Hold a glass photomask, 126.6 mm square and 2.3 mm thick, face down over a 100 mm wafer. Datum: the mask's middle and the frame's ledges; y points to the rear, and x to the left as seen from the front.

The holder slides in from the front. The frame's slot is 270 wide and 9 high above the ledges; below them the opening is 236 wide and 10 deep. Stop pins touch at x = ±125, y = 153. From above, clamps press with 56 N each at x = ±126, y = −134, and sprung balls with at least 36 N at x = ±126, y = 137.

The mask's face must lie 9.3 below the ledges, lower than anything else on the holder. A sprung bar and a plain bar, each 88 x 16 x 2 with M3 screws at x = ±36, lie at y = −76 and 88. The sprung one's nose and tab reach the mask's front edge between x = −4 and 26.

Vacuum of −0.08 MPa comes by an M5 fitting in front, at x = 100. The wafer pushes up with 157 N. 50 a year.

I mill it from 6061 plate, 268 x 306 x 16.5 mm. An 8.5 mm flange runs in the slot, and a land 234 mm wide hangs 8 mm below the ledges. The nest is 1 mm deep, so the mask's face comes to 8 + 2.3 − 1 = 9.3 mm.

The nest is 127.3 mm square, with drilled corners that clear the mask's. The bars lie in pockets as deep as the nest, so they stay 0.3 mm behind the mask's face. A 108 mm opening passes the light.

Round it, a vacuum groove from 114 to 120 mm in diameter holds the mask with 1,103 mm² x 0.08 = 88 N, and leaves 3 mm of sealing land on each side. Its feed is a 2.8 mm hole, gun-drilled 155 mm from the front, and a plugged cross-drilling. No hose crosses the face.

A shallow finger groove at the front helps to pull the holder out. Three round recesses and five small pin holes complete the face.

The part in CadQuery (millimetres):

```python
"""Mask holder, drawn face up.

x = y = 0 is the mask's middle. z = 0 is the flange's side that lies uppermost in the frame, the ledges touch at z = 8.5, and z points down in the machine.
"""

import cadquery as cq

PITCH = {3: 0.5, 4: 0.7, 5: 0.8, 6: 1, 8: 1.25, 12: 1.75}

SMALL_PORT = (5, PITCH[5], 3.5)
VACUUM_HOLE = 2
HOLDER, HOLDER_LAND, HOLDER_FLANGE = (134, 153, 16.5), 117, 8.5  # half width, half length, height
NEST = 127.3
NEST_DEPTH = 1
HOLDER_OPENING = 108
MASK_GROOVE, HOLDER_DRILLING, HOLDER_PASSAGE = (HOLDER_OPENING + 9, 3, 2), 3.3, 2.8  # middle, width, depth
HOLDER_RECESSES = [(-108, -16), (108, -16), (0, 125)]
HOLDER_PIN_HOLE, HOLDER_PIN_HOLES = (2.5, 3), [(-70, 80), (-79, 5), (51, 84), (-39, -111), (39, -111)]  # for the stops of other masks
HOLDER_RECESS, FINGER_GRIP = (16, 3), (192, 12, 3)
FINGER_GRIP_Y = -135
MASK_BAR, BAR_PLAY = (88, 16, 2), 1  # both bars lie as deep as the nest, so they and their screws stay 0.3 behind the mask's face
CLAMP_NOSE = 8
CLAMP_TAB_END = 26
MASK_CLAMP, MASK_STOP = -76, 88
MASK_BAR_SCREW, MASK_BAR_SCREW_LENGTH = 3, 6
HOLDER_PORT, HOLDER_PLUG = (100, -HOLDER[1], 11.5), (HOLDER_LAND, 0, 11.5)

half_width, half_length, top = HOLDER
groove, wide, deep = MASK_GROOVE

# flange and land
part = (
    cq.Workplane("XY")
    .box(2 * half_width, 2 * half_length, HOLDER_FLANGE, centered=(True, True, False))
    .edges("|Z")
    .fillet(3)
    .union(cq.Workplane("XY").box(2 * HOLDER_LAND, 2 * half_length, top, centered=(True, True, False)))
)

# nest, opening and groove
part = (
    part.copyWorkplane(cq.Workplane("XY", origin=(0, 0, top)))
    .pushPoints([(0, 0)])
    .rect(NEST, NEST)
    .cutBlind(-NEST_DEPTH)
    .pushPoints([(x, y) for x in (-NEST / 2, NEST / 2) for y in (-NEST / 2, NEST / 2)])
    .hole(4, NEST_DEPTH)
    .pushPoints([(0, 0)])
    .hole(HOLDER_OPENING, top)
    .pushPoints([(0, 0)])
    .circle((groove + wide) / 2)
    .circle((groove - wide) / 2)
    .cutBlind(-deep)
)

finger_grip = (
    cq.Workplane("XY", origin=(0, FINGER_GRIP_Y, top - FINGER_GRIP[2]))
    .box(*FINGER_GRIP, centered=(True, True, False))
    .edges("|Z")
    .fillet(5)
)
part = part.cut(finger_grip)

# vacuum channels
part = (
    part.copyWorkplane(cq.Workplane("XY", origin=(0, 0, top)))
    .pushPoints([(groove / 2, 0)])
    .hole(VACUUM_HOLE, top - HOLDER_PORT[2])
)
part = (
    part.copyWorkplane(cq.Workplane("YZ", origin=HOLDER_PLUG))
    .pushPoints([(0, 0)])
    .hole(HOLDER_DRILLING, HOLDER_LAND - groove / 2 + 1.5)
    .pushPoints([(0, 0)])
    .hole(4, 6.5)
)
port, pitch, length = SMALL_PORT
part = (
    part.copyWorkplane(cq.Workplane("XZ", origin=HOLDER_PORT))
    .pushPoints([(0, 0)])
    .hole(HOLDER_PASSAGE, half_length + 2)
    .pushPoints([(0, 0)])
    .hole(port, length + 2 * pitch)
    .pushPoints([(0, 0)])
    .hole(round(port - pitch, 1), length + 4 * pitch)
)

# recesses and pin holes
part = (
    part.copyWorkplane(cq.Workplane("XY", origin=(0, 0, top)))
    .pushPoints(HOLDER_RECESSES)
    .hole(*HOLDER_RECESS)
    .pushPoints(HOLDER_PIN_HOLES)
    .hole(*HOLDER_PIN_HOLE)
)

# room for the sprung bar, with its nose and tab, and for the plain bar
bar_pocket = (
    cq.Workplane("XY", origin=(0, 0, top - NEST_DEPTH))
    .box(MASK_BAR[0] + 2 * BAR_PLAY, MASK_BAR[1] + 2 * BAR_PLAY, NEST_DEPTH, centered=(True, True, False))
    .edges("|Z")
    .fillet(4 + BAR_PLAY)
)
for y in (MASK_CLAMP, MASK_STOP):
    part = part.cut(bar_pocket.translate((0, y, 0)))

nose_x0, nose_x1 = -CLAMP_NOSE / 2 - BAR_PLAY, CLAMP_TAB_END + BAR_PLAY
part = part.cut(
    cq.Workplane("XY", origin=(nose_x0, MASK_CLAMP, top - NEST_DEPTH))
    .box(nose_x1 - nose_x0, -NEST / 2 - MASK_CLAMP, NEST_DEPTH, centered=False)
)

# tapped holes: the thread runs two pitches past the tip and the drill two further
pitch = PITCH[MASK_BAR_SCREW]
depth = MASK_BAR_SCREW_LENGTH - MASK_BAR[2] + 2 * pitch
screws = [(x, y) for x in (-36, 36) for y in (MASK_CLAMP, MASK_STOP)]
part = (
    part.copyWorkplane(cq.Workplane("XY", origin=(0, 0, top)))
    .pushPoints(screws)
    .hole(MASK_BAR_SCREW, NEST_DEPTH + depth)
    .pushPoints(screws)
    .hole(MASK_BAR_SCREW - pitch, NEST_DEPTH + depth + 2 * pitch)
)

result = part
```
